Stations in mm aft of the fish's nose, heights from the centre line.

- The narrow end of a robotic fish's tail, between the tail cone and a free-swinging tail fin. It floods and drains as the fish goes in and out.
- Cone at 439: outside 23 half wide, 38 up, 31 down; open mouth 20 half wide, 35 up, 28 down, up to 14 deep. M3 countersunk screws come through it at crown and keel, at 432.5.
- Fin hinge at 478: upright 3 mm pin, 28 long. The fin's tongue is 16 across and 12.5 high with its bushes; above and below it the fin's body is hollowed to a 9 mm radius about the pin.
- A tiller on the fin, 4 wide and 5 high, reaches forward to 460.5. The fin must stop at 18 degrees each way.
- Two silicone rings, 16 x 1.5, centre the fin. They hook on the tiller at 463, on an upright horn 11 high and 5.5 across its heads, and pull 4 N each when their hooks are 28 apart.
- Loads: 50 N sideways at the hinge; 0.7 N m from the fin against its stop.
- 20 a year.

Outside, the stalk carries on the cone's line and narrows to the hinge. Inside it needs hooks, stops and water ways, so it is printed in resin and painted.

A 12 mm spigot enters the cone with 0.2 mm of play. Bosses at crown and keel hold bonded M3 inserts for the two screws.

Two lugs of 8.5 mm radius, 13 mm apart, take the hinge pin and leave the tongue 0.5 mm of play. Both are reamed in line after printing.

The tiller passes a window whose sides lean out at 18 degrees. It lands flat on them about 10 mm ahead of the hinge, so the fin's 0.7 N m becomes 70 N spread over a face, not on an edge.

An upright horn at 435, 3.5 mm thick with a head at each end, holds the two rings 28 mm from the tiller's hook. Holes of 4 mm at crown and keel let air out and water through.

The model, in CadQuery:

```python
"""Stalk. x to starboard, y up from the centre line, z aft from the fish's nose; a name in _S is a station on z."""

import math
import cadquery as cq

STALK_S = 439
STEP_S = 396
STEP_RAMP = 3
CONE_ROWS = [(STEP_S + STEP_RAMP, 32, 45, -47), (STALK_S, 23, 38, -31)]
STALK_ROWS = [CONE_ROWS[-1], (449, 19.5, 31.5, -26.5), (459, 15.5, 25, -21.5), (469, 12, 19, -17), (479, 9.7, 15.5, -14),
              (488, 8.7, 14, -13), (497, 7.5, 13.5, -12.5), (506, 3.5, 12.5, -12)]
TAIL_WALL = 3
PRINT_PLAY = 0.2
BONDED_D, INSERT_PLAY = {3: 4.6, 4: 6}, 0.2  # resin doesn't melt, so its inserts are grooved ones, set in epoxy
STALK_VENT_S = 443
STALK_VENT_D = 4
STALK_SPIGOT = 12
STALK_SCREW_S = 432.5
FIN_TIP = (541, 46)
FIN_HINGE_S = 478
FIN_SWING = 18
FIN_PIN_D = 3
KNUCKLE_R, KNUCKLE_GAP, KNUCKLE_RELIEF, FORK_H, TONGUE_H = 8.5, 0.5, 4, 13, 11
TILLER_W = 4
TILLER_H = 5
HORN_D = 3.5
STOP_WALL_S = 467
ANCHOR_S = 435
HORN_HEAD_D = 5.5
HORN_HEAD_T = 1
SIDES = (1, -1)


def oval(s, size, inset=0, mid=0):
    """An elliptical wire across the hull."""
    return cq.Wire.makeEllipse(size[1] - inset, size[0] - inset, cq.Vector(0, mid, s), cq.Vector(0, 0, 1), cq.Vector(0, -1, 0))


def tail_oval(row, inset=0, s=None):
    station, half, top, bottom = row
    return oval(station if s is None else s, (half, (top - bottom) / 2), inset, (top + bottom) / 2)


def upright(s, d, height):
    """A round bar along y, centred on the centre line."""
    return cq.Workplane("XZ", origin=(0, 0, s)).circle(d / 2).extrude(height / 2, both=True)


STALK_ENDS = {1: CONE_ROWS[-1][2] - TAIL_WALL, -1: CONE_ROWS[-1][3] + TAIL_WALL}


def horn(s):
    """An upright pin for the two elastic bands, with a head at each end."""
    end = TONGUE_H / 2
    half = [(0, end), (HORN_HEAD_D, end), (HORN_HEAD_D, end - HORN_HEAD_T), (HORN_D, end - HORN_HEAD_T)]
    corners = [*half, *[(d, -y) for d, y in half[::-1]]]
    return (
        cq.Workplane("XY", origin=(0, 0, s))
        .polyline([(d / 2, y) for d, y in corners])
        .close()
        .revolve(360, (0, 0, 0), (0, 1, 0))
    )


first, spigot_s, inset = STALK_ROWS[0], STALK_S - STALK_SPIGOT, TAIL_WALL + PRINT_PLAY
lean, reach = math.radians(FIN_SWING), FIN_HINGE_S - STOP_WALL_S + 1
throat = TILLER_W / 2 / math.cos(lean)

# all behind the lugs, the fork, and the window whose sides stop the tiller
window = (
    cq.Workplane("XZ")
    .polyline([(throat, FIN_HINGE_S), (-throat, FIN_HINGE_S), (-throat - reach * math.tan(lean), FIN_HINGE_S - reach),
               (throat + reach * math.tan(lean), FIN_HINGE_S - reach)])
    .close()
    .extrude(FORK_H / 2, both=True)
)
fork = (
    cq.Workplane("XY", origin=(0, 0, FIN_HINGE_S - KNUCKLE_RELIEF))
    .box(40, FORK_H, KNUCKLE_RELIEF + 1, centered=(True, True, False))
)
waste = (
    cq.Workplane("XY", origin=(0, 0, FIN_HINGE_S))
    .box(40, 60, FIN_TIP[0] - FIN_HINGE_S, centered=(True, True, False))
    .cut(upright(FIN_HINGE_S, 2 * KNUCKLE_R, 60))
    .union(upright(FIN_HINGE_S, 2 * (KNUCKLE_R + KNUCKLE_GAP), FORK_H))
    .union(fork)
    .union(window)
)

room = cq.Workplane(obj=cq.Solid.makeLoft(
    [tail_oval(first, inset + 2.5, spigot_s), tail_oval(first, inset + 2.5, STALK_S + 3), tail_oval(STALK_ROWS[1], TAIL_WALL + 0.5),
     tail_oval(STALK_ROWS[2], TAIL_WALL + 0.5), tail_oval(STALK_ROWS[3], TAIL_WALL - 0.5, STOP_WALL_S)], True))
for side in SIDES:  # bosses for the inserts
    room = room.cut(
        cq.Workplane("XY", origin=(0, STALK_ENDS[side] - side * 4.5, spigot_s))
        .box(10, 9, STALK_SPIGOT, centered=(True, True, False))
    )
room = (
    room
    .cut(cq.Workplane("XY", origin=(0, 0, ANCHOR_S)).box(2 * first[1], TILLER_H, 8))
    .cut(horn(ANCHOR_S))
)

spigot = cq.Solid.makeLoft(
    [tail_oval(first, inset + 0.5, spigot_s), tail_oval(first, inset, spigot_s + 0.5), tail_oval(first, inset)], True)
stalk = (
    cq.Workplane(obj=cq.Solid.makeLoft([tail_oval(row) for row in STALK_ROWS]))
    .union(spigot)
    .cut(room)
    .cut(waste)
    .cut(upright(FIN_HINGE_S, FIN_PIN_D, 60))
    .cut(upright(STALK_VENT_S, STALK_VENT_D, 2 * first[2]))
)
for side in SIDES:
    stalk = stalk.cut(
        cq.Workplane("XZ", origin=(0, STALK_ENDS[side], STALK_SCREW_S))
        .circle((BONDED_D[3] + INSERT_PLAY) / 2)
        .extrude(side * 9)
    )

result = stalk
```
